A thermal camera's housing has to turn with a tilt shaft that sticks out of the side of a camera head. Take the inner face of the housing's 6 mm mounting plate as datum: the head's side wall is 24 mm inboard, and the shaft, a tube 16.97 mm across, ends 2 mm inboard, with a flat 0.8 mm deep centred 10 mm inboard. Cables leave its open end and must pass on into the housing. The plate has a 30.2 mm hole and eight 3.4 mm holes evenly spaced on a 40 mm circle, the first 22.5° round from the way the shaft's flat faces. The housing weighs 1.3 kg, 26 mm off the axis, which makes 1.7 N m in a 5 g jolt. The joint is outdoors at –40 °C, must come apart for service, and is built ten times a year.

The shaft ends short of the plate, so something has to bridge the gap, grip the tube and leave the middle open for cables. A turned flange with a 17 mm through bore does all three. I use aluminium 6061-T6.

The body is 58 mm across and starts 1 mm clear of the head's wall, which gives it 21 mm of grip length on the shaft. A 30 mm pilot, 5 mm long, centres the plate and stays inside its thickness. Four M3 threads, 7 mm deep on the 40 mm circle, hold it.

A radial M4 set screw bears on the shaft's flat. At 2 kN of screw force, friction alone holds about 2 × 0.15 × 2 kN × 8 mm = 4.8 N m, against 1.7 N m needed, and the flat adds a positive stop.

Outside the thread the hole opens to 5 mm. A standard 10 mm screw then sits deep in the hub, and a key still reaches it.

The part in FreeCAD (millimetres):

```python
"""Far hub."""

import math
import FreeCAD as App
import Part
from FreeCAD import Vector


def sin(degrees):
    return math.sin(math.radians(degrees))


def cos(degrees):
    return math.cos(math.radians(degrees))


def tan(degrees):
    return math.tan(math.radians(degrees))


def ring(diameter, count, start=0):
    """Points evenly spaced on a bolt circle."""
    return [Vector(diameter / 2 * cos(start + 360 * k / count), diameter / 2 * sin(start + 360 * k / count), 0) for k in range(count)]


B6803 = (17, 26, 5)
WAVE_OUT_SCREWS = ring(40, 8, 22.5)
JOINT_FACE = 28
SHAFT_PILOT_D = 30
SHAFT_END = -114
SHAFT_FLAT_AT = 8
HEAD_HALF = 60
POD_GAPS = (2, 24)
CAMERA_PLATE_T = 6
FAR_HUB_D, FAR_HUB_SCREWS, SET_SCREW_SEAT = 58, WAVE_OUT_SCREWS[::2], 18


def turned(*points):
    """A body of revolution about z from its half section: (radius, z), or (radius, z, chamfer) where a corner is broken."""
    places = [Vector(point[0], 0, point[1]) for point in points]
    corners = []
    for k, point in enumerate(points):
        here = places[k]
        if len(point) > 2:
            for j in (k - 1, (k + 1) % len(points)):
                way = (places[j] - here).normalize()
                corners.append(here + way * point[2])
        else:
            corners.append(here)
    face = Part.Face(Part.makePolygon(corners + corners[:1]))
    return face.revolve(Vector(0, 0, 0), Vector(0, 0, 1), 360)


PITCH = {2.5: 0.45, 3: 0.5, 4: 0.7, 5: 0.8, 6: 1, 8: 1.25, 10: 1.5, 12: 1.75, 16: 2}  # ISO 261 coarse


def tapped(size, depth):
    """The room of a blind thread under z = 0, with the drilled hole below it."""
    core, floor = (size - PITCH[size]) / 2, -depth - 3 * PITCH[size]
    return turned((0, 0), (size / 2, 0), (size / 2, -depth), (core, -depth), (core, floor), (0, floor - core / tan(59)))


FAR_SET_SCREW = Vector(SET_SCREW_SEAT, 0, -SHAFT_END - SHAFT_FLAT_AT - (2 * HEAD_HALF + POD_GAPS[1] - JOINT_FACE))


def make_far_hub():
    """Holds the thermal camera's housing off the head."""
    bore, pilot, back = B6803[0] / 2, SHAFT_PILOT_D / 2, 1 - POD_GAPS[1]
    hub = turned((bore, back, 0.5), (FAR_HUB_D / 2, back, 1), (FAR_HUB_D / 2, 0, 0.5), (pilot, 0), (pilot, CAMERA_PLATE_T - 1, 0.5), (bore, CAMERA_PLATE_T - 1, 0.5))
    for place in FAR_HUB_SCREWS:
        hub = hub.cut(tapped(3, 7).translated(place))
    hub = hub.cut(Part.makeCylinder(4 / 2, SET_SCREW_SEAT - bore + 1, FAR_SET_SCREW, Vector(-1, 0, 0)))  # M4
    hub = hub.cut(Part.makeCylinder(5 / 2, FAR_HUB_D / 2, FAR_SET_SCREW, Vector(1, 0, 0)))
    return hub


result = make_far_hub()
Part.show(result)
```
